Design the rear end plate of a servo motor, which closes an 80 mm housing bore to IP65 and carries a 6202 bearing (35 × 11) under 154 N radial. The housing is a cross 90 mm over its arms, each 58.8 wide, round a tube 89 across. Measured from the joint face, the bearing begins 9 mm ahead and must slide as the housing grows, pushed forward by a wave washer 34.6 across and 1.7 high; a 12 mm shaft neck passes out behind, an insulating cover between radii 21.3 and 39.9 ends 5.7 mm ahead, and four M4 bolts at ±24, ±40.5 reach 7 mm past the face. Behind it sit a cup, 84 outside and 78 inside, held by M3 screws on a 35 mm radius at 45° with a gasket squeezed from 1.0 to 0.8, and an encoder's spring plate, held by two M3 screws 32 mm either side of the axis, 12 mm behind the face; 20,000 a year.

Hub, ribs, posts and stops all point along the axis, so at 20,000 a year I die cast the piece in A380, then machine its spigot, joint face, bearing seat, posts and threads. The plate is 8 mm thick at the rim, which gives the tie bolts their 7 mm of thread. Inside it is hollowed to a 3.5 mm web with eight ribs out from the bearing's hub.

Spigot, joint face and bearing seat are turned in one chucking, so that they run true to each other. The spigot is 79.98 across and 4.5 long, which keeps it 1.2 off the cover. Its groove squeezes a 1.5 mm O-ring to about 1.15. The bearing bore is 35.015, so the outer ring can slide, and its floor lies 3.7 behind the joint face, where the washer is 1.7 high. The shaft leaves through a 14 mm hole.

On the rear, four stops 0.8 high set the gasket's squeeze, four arcs centre the cup with 0.4 of play all round, and two posts 4 high carry the spring plate.

The part in CadQuery (millimetres):

```python
"""Rear bracket. z = 0 is its joint face, and z runs to the rear.

A station (..._AT) is a distance behind the motor's front mounting face, which lies 123 ahead of the joint face.
"""

import math
import cadquery as cq

HALF = 45  # half the width over the arms
STOCK = 0.5  # left on cast faces that are machined
DRAFT, CORE_DRAFT, CAST_FILLET = 1.5, 3, 0.8  # die castings: outside, inside, and at the roots of ribs and bosses
LEAD_IN = 0.5  # chamfer of bores, spigots and seats
CLOSE_PLAY = 0.02
RING_PLAY = 0.015
GASKET_GAP = 0.8
JOINT_PAD_D = 6
M3_DEPTH, POST_THREAD_L = 8, 7  # blind threads
THREAD_PITCH = {2: 0.4, 2.5: 0.45, 3: 0.5, 4: 0.7}
POINT = 0.3  # a drill's point, in diameters
FLANGE_T = 10
OVER_CORNERS = 120
TIE_X = 24
TIE_Y = 40.5
SPIGOT_L, SPIGOT_WALL = 5, 3
GROOVE_DEPTH = 1.15
GROOVE_W = 2.1
GROOVE_LAND = 1.2
WEB_RIB, BOSS_D = 2.5, 7  # inner ribs and M3 bosses
HOUSING_L = 113
ARM, TUBE_R = 29.4, 44.5  # the housing: half the width of an arm, and the radius of the tube between the arms
BRACKET_AT, BRACKET_T, BRACKET_ARM = FLANGE_T + HOUSING_L, 8, 30.2
BRACKET_WEB, REAR_HUB_D, SHAFT_HOLE = 3.5, 42, 14
REAR_SPIGOT_L = SPIGOT_L - STOCK  # faced, 1.2 clear of the ring cover
LUG_H, LUG_T, LUG_ARC, LUG_PLAY = 2.5, 2.5, 46, 0.4  # four arcs that centre the cap
CAP_D = 84
CAP_WALL = 3
CAP_SCREW_R = 35
REAR_BEARING, REAR_BEARING_AT = (15, 35, 11), 114  # 6202
WAVE_H = 1.7
STATOR_D = 80
POST_H = 4
SPRING_EAR_R = 32
WAVE_AT = REAR_BEARING_AT + REAR_BEARING[2]


def polar(radius, angle):
    return radius * math.cos(math.radians(angle)), radius * math.sin(math.radians(angle))


def lean(height, angle):
    return height * math.tan(math.radians(angle))


def four(x, y):
    return [(x, y), (-x, y), (-x, -y), (x, -y)]


def all_round(quarter):
    """The corners of an outline that is symmetric about both axes, from those of its first quarter."""
    half = [*quarter, *((-x, y) for x, y in reversed(quarter))]
    return [*half, *((x, -y) for x, y in reversed(half))]


TIE_BOLTS = four(TIE_X, TIE_Y)
CAP_SCREWS = four(*polar(CAP_SCREW_R, 45))
EAR_SCREWS = [(SPRING_EAR_R, 0), (-SPRING_EAR_R, 0)]


def outline(corners):
    """A sketch through corners (x, y)."""
    return cq.Sketch().polygon([*corners, corners[0]])


def half_section(*corners):
    """A sketch through (radius, z), to revolve about z."""
    return outline(corners)


def turned(section, angle=360):
    """A half section, revolved about z."""
    return cq.Workplane("XZ").placeSketch(section).revolve(angle, (0, 0, 0), (0, 1, 0))


def level(body, z):
    """The edges of the flat faces that lie at z."""
    return body.faces("|Z").filter(lambda face: abs(face.Center().z - z) < 0.01).edges()


def blind_hole(size, thread):
    """A tapped hole that runs down from z = 0: the thread, and the tap drill three pitches deeper."""
    core, depth = size - THREAD_PITCH[size], thread + 3 * THREAD_PITCH[size]
    return turned(half_section((0, 0), (size / 2, 0), (size / 2, -thread), (core / 2, -thread), (core / 2, -depth), (0, -depth - POINT * core)))


def cross(arm):
    """The plate's outline: four arms, with the corners between them cut back to the tube."""
    meet = math.sqrt((TUBE_R + arm - ARM) ** 2 - arm**2)
    tips = ">X or <X or >Y or <Y"
    return (
        outline(all_round([(HALF, arm), (meet, arm), (arm, meet), (arm, HALF)]))
        .vertices(f"not ({tips})")
        .fillet(2)
        .reset()
        .vertices(tips)
        .fillet(0.8)
        .reset()
    )


def spigot(bore, face, way, length=SPIGOT_L):
    """(radius, z) of a turned spigot with its O-ring groove, from the joint face to the tip."""
    top, root = (bore - CLOSE_PLAY) / 2, bore / 2 - GROOVE_DEPTH
    steps = [(top, 0), (top, GROOVE_LAND), (root, GROOVE_LAND), (root, GROOVE_LAND + GROOVE_W), (top, GROOVE_LAND + GROOVE_W), (top, length - LEAD_IN), (top - LEAD_IN, length)]
    return [(radius, face + way * z) for radius, z in steps]


REAR_HUB_END, WAVE_SEAT = REAR_BEARING_AT - BRACKET_AT, WAVE_AT + WAVE_H - BRACKET_AT
REAR_BORE_R = (REAR_BEARING[1] + RING_PLAY) / 2
REAR_BORE = [(REAR_BORE_R + LEAD_IN, REAR_HUB_END), (REAR_BORE_R, REAR_HUB_END + LEAD_IN), (REAR_BORE_R, WAVE_SEAT), (0, WAVE_SEAT)]
BRACKET_PARTING = BRACKET_T - 1


def bracket_casting():
    inner, hub, bore, web = STATOR_D / 2 - SPIGOT_WALL, REAR_HUB_D / 2, REAR_BEARING[1] / 2 - 0.3, BRACKET_T - BRACKET_WEB
    lug = CAP_D / 2 - CAP_WALL - LUG_PLAY
    rim = cq.Workplane("XY", origin=(0, 0, BRACKET_PARTING)).placeSketch(cross(BRACKET_ARM))
    casting = rim.extrude(-BRACKET_PARTING - STOCK, taper=DRAFT)
    casting = casting.union(rim.extrude(BRACKET_T - BRACKET_PARTING, taper=20))
    casting = casting.union(turned(half_section((0, -SPIGOT_L), (STATOR_D / 2 + 0.3, -SPIGOT_L), (STATOR_D / 2 + 0.6, 0), (0, 0))))

    # hollow toward the windings, with the bearing's hub, ribs and screw bosses
    casting = casting.union(turned(half_section((0, REAR_HUB_END), (hub - lean(-REAR_HUB_END, CORE_DRAFT), REAR_HUB_END), (hub, 0), (0, 0))))
    hollow = half_section((inner, -SPIGOT_L), (inner - lean(web + SPIGOT_L, CORE_DRAFT), web), (hub + lean(web, CORE_DRAFT), web), (hub - lean(SPIGOT_L, CORE_DRAFT), -SPIGOT_L))
    casting = casting.cut(turned(hollow.vertices(">Y").fillet(1.5).reset()))
    floor = (0, 0, web)
    casting = casting.union(
        cq.Workplane("XY", origin=floor)
        .polarArray((hub + inner) / 2, 0, 360, 8)
        .rect(inner - hub + 3, WEB_RIB + 0.5)
        .extrude(-web, taper=CORE_DRAFT)
    )
    casting = casting.union(
        cq.Workplane("XY", origin=floor)
        .pushPoints(CAP_SCREWS)
        .circle(BOSS_D / 2 + 0.3)
        .extrude(-web - 3.5, taper=CORE_DRAFT)
    )
    casting = casting.union(
        cq.Workplane("XY", origin=floor)
        .polarArray(SPRING_EAR_R + 1.5, 0, 360, 2)
        .slot2D(BOSS_D + 3, BOSS_D)
        .extrude(0.5 - web, taper=CORE_DRAFT)
    )
    casting = casting.cut(turned(half_section((0, REAR_HUB_END), (bore, REAR_HUB_END), (bore - 0.55, WAVE_SEAT - STOCK), (SHAFT_HOLE / 2 + 0.4, WAVE_SEAT - STOCK), (SHAFT_HOLE / 2, BRACKET_T), (0, BRACKET_T))))
    casting = level(casting, web).fillet(CAST_FILLET)

    # behind: stops and arcs for the cap, and two posts for the encoder's mount
    stop = turned(half_section((0, BRACKET_T), (JOINT_PAD_D / 2, BRACKET_T), (JOINT_PAD_D / 2 - 0.1, BRACKET_T + GASKET_GAP), (0, BRACKET_T + GASKET_GAP)))
    for x, y in CAP_SCREWS:
        casting = casting.union(stop.translate((x, y, 0)))
    arc = half_section((lug - LUG_T, BRACKET_T), (lug, BRACKET_T), (lug - 0.1, BRACKET_T + LUG_H), (lug - LUG_T + 0.2, BRACKET_T + LUG_H))
    arc = turned(arc.vertices(">Y").fillet(0.6).reset(), LUG_ARC)
    for angle in range(0, 360, 90):
        casting = casting.union(arc.rotate((0, 0, 0), (0, 0, 1), angle - LUG_ARC / 2))
    return casting.union(
        cq.Workplane("XY", origin=(0, 0, BRACKET_T))
        .polarArray(SPRING_EAR_R + 1, 0, 360, 2)
        .slot2D(BOSS_D + 2.5, BOSS_D + 0.5)
        .extrude(POST_H + STOCK, taper=CORE_DRAFT)
    )


bracket = bracket_casting()
bracket = bracket.cut(turned(half_section(*spigot(STATOR_D, 0, -1, REAR_SPIGOT_L), (REAR_HUB_D / 2, -REAR_SPIGOT_L), (REAR_HUB_D / 2, REAR_HUB_END), (OVER_CORNERS, REAR_HUB_END), (OVER_CORNERS, 0))))
bracket = bracket.cut(turned(half_section((0, REAR_HUB_END), *REAR_BORE)))
bracket = bracket.cut(cq.Workplane("XY", origin=(0, 0, BRACKET_T + POST_H)).circle(HALF).extrude(1))
bracket = bracket.cut(cq.Workplane("XY").pushPoints(TIE_BOLTS).circle(4 / 2).extrude(BRACKET_T))
for x, y in CAP_SCREWS:
    bracket = bracket.cut(blind_hole(3, M3_DEPTH).translate((x, y, BRACKET_T + GASKET_GAP)))
for x, y in EAR_SCREWS:
    bracket = bracket.cut(blind_hole(3, POST_THREAD_L).translate((x, y, BRACKET_T + POST_H)))

result = bracket
```
